Welding wire leaves a 300 mm spool and enters a conduit that leads to the robot's feeder. Hold the mouth of that conduit where the wire runs off straight.

Datum: the spool's axis, on the face of the post that carries it; x points away along your piece, which rises at 24° from level, y points up square to it, and the spool is on the -z side. You are clamped between the post and the spool's cover by two M8 screws, at (-6.6, 27) and (-10.6, -43.4). The cover has a radius of 177 mm and reaches 115 mm from the post. The wire leaves it by a notch in its wall, which lies 10° to 42° above the x axis and is open from z = -33 to the rim. The post ends at a corner at (40, 26), and its top edge rises from there to (-47, 41).

The conduit's guide has an M16 thread and a nut. It belongs in the spool's middle plane, at z = -75, some 285 mm from the axis, and should aim at the coil between full and empty, a radius of about 120 mm. Conduit and wire pull with up to 50 N. Open shop, spatter. 400 a year.

One piece of 3 mm DC01 does it: laser-cut, with two folds, then painted. The flat part lies between post and cover and reaches out past the cover's rim.

At its end a tab 80 mm wide is folded toward the spool, down to z = -100. It holds the guide in a 16.4 mm hole at z = -75. The fold line is turned by 25°, so the guide looks past the axis at 118 mm and the wire bends little on its way from a full or an empty spool. A pull of 50 N bends the tab at its root with 50 x 75 / 120 = 31 MPa.

A long flat strip would flutter sideways, so the upper edge is folded the other way into a lip that stands 30 mm above the sheet's face. The lip starts only at x = 56, clear of the post's corner.

The part in FreeCAD (millimetres):

```python
"""Conduit boom. Leads the wire conduit away from the reel. Its origin is the reel's axis; +z looks at the post."""

import math
import FreeCAD as App
import Part
from FreeCAD import Vector

CLEAR = {2: 2.4, 2.5: 2.9, 3: 3.4, 4: 4.5, 5: 5.5, 6: 6.6, 8: 9, 10: 11, 12: 13.5, 16: 18}
REEL_BOLTS = [(-17, 22), (8, -44)]
BOOM_RISE, BOOM_L, BOOM_W, BOOM_T = 24, (-34, 290), 90, 3
GUIDE_X, GUIDE_TURN, GUIDE_TAB, GUIDE_THREAD = 280, -25, (-45, 35), 16  # the tab that aims the conduit at the coil's tangent


def outline(corners):
    """A face from (x, y) corners; a third number rounds the corner, which must be square."""
    points = [Vector(c[0], c[1], 0) for c in corners]
    bends = []
    for i, corner in enumerate(corners):
        p = points[i]
        r = corner[2] if len(corner) > 2 else 0
        u = (points[i - 1] - p).normalize() * r
        v = (points[(i + 1) % len(points)] - p).normalize() * r
        bends.append((p + u, p + (u + v) * (1 - math.sqrt(0.5)), p + v, r))
    edges = []
    for i, (start, middle, finish, r) in enumerate(bends):
        edges.append(Part.LineSegment(bends[i - 1][2], start).toShape())
        if r:
            edges.append(Part.Arc(start, middle, finish).toShape())
    return Part.Face(Part.Wire(edges))


def lean(height, angle):
    return height * math.tan(math.radians(angle))


BOOM_SPOTS = [App.Rotation(Vector(0, 0, 1), -BOOM_RISE).multVec(Vector(x, y, 0)) for x, y in REEL_BOLTS]
BOOM_LOW, BOOM_LIP = -62, (56, 30)  # lower edge; where the upper lip starts, and its height
BOOM_EDGE, GUIDE_Z = BOOM_LOW + BOOM_W + 14, -75  # the guide lies in the spool's middle plane
GUIDE_BEND = App.Placement(Vector(GUIDE_X, 0, 0), App.Rotation(Vector(0, 0, 1), GUIDE_TURN))
GUIDE_TAB_L = 25 - GUIDE_Z

(x0, x1), edge, (lip_x, lip) = BOOM_L, BOOM_EDGE, BOOM_LIP

plate = outline([(x0, BOOM_LOW), *((GUIDE_X - lean(y, GUIDE_TURN), y) for y in (BOOM_LOW, edge)), (lip_x, edge), (lip_x, edge - 8), (x0, edge - 8)])
plate.translate(Vector(0, 0, -BOOM_T))
plate = plate.extrude(Vector(0, 0, BOOM_T))
for spot in BOOM_SPOTS:
    plate = plate.cut(Part.makeCylinder(CLEAR[8] / 2, BOOM_T, spot - Vector(0, 0, BOOM_T)))

# the upper lip, drawn in (y, z)
flange = outline([(edge - 1, -BOOM_T), (edge + 3 * BOOM_T, -BOOM_T, 2 * BOOM_T), (edge + 3 * BOOM_T, lip), (edge + 2 * BOOM_T, lip), (edge + 2 * BOOM_T, 0, BOOM_T), (edge - 1, 0)])
flange.Placement = App.Placement(Vector(lip_x, 0, 0), App.Rotation(Vector(1, 1, 1), 120))
flange = flange.extrude(Vector(x1 - lip_x, 0, 0))

# the guide's tab, drawn in (x, z) and then turned
tab = outline([(-1, 0), (3 * BOOM_T, 0, 2 * BOOM_T), (3 * BOOM_T, -GUIDE_TAB_L), (2 * BOOM_T, -GUIDE_TAB_L), (2 * BOOM_T, -BOOM_T, BOOM_T), (-1, -BOOM_T)])
tab.Placement = App.Placement(Vector(0, GUIDE_TAB[1], 0), App.Rotation(Vector(1, 0, 0), 90))
tab = tab.extrude(Vector(0, GUIDE_TAB[0] - GUIDE_TAB[1], 0))
tab = tab.cut(Part.makeCylinder((GUIDE_THREAD + 0.4) / 2, BOOM_T, Vector(2 * BOOM_T, 0, GUIDE_Z), Vector(1, 0, 0)))
tab = tab.transformed(GUIDE_BEND.toMatrix())

result = plate.multiFuse([flange, tab]).removeSplitter()
Part.show(result)
```
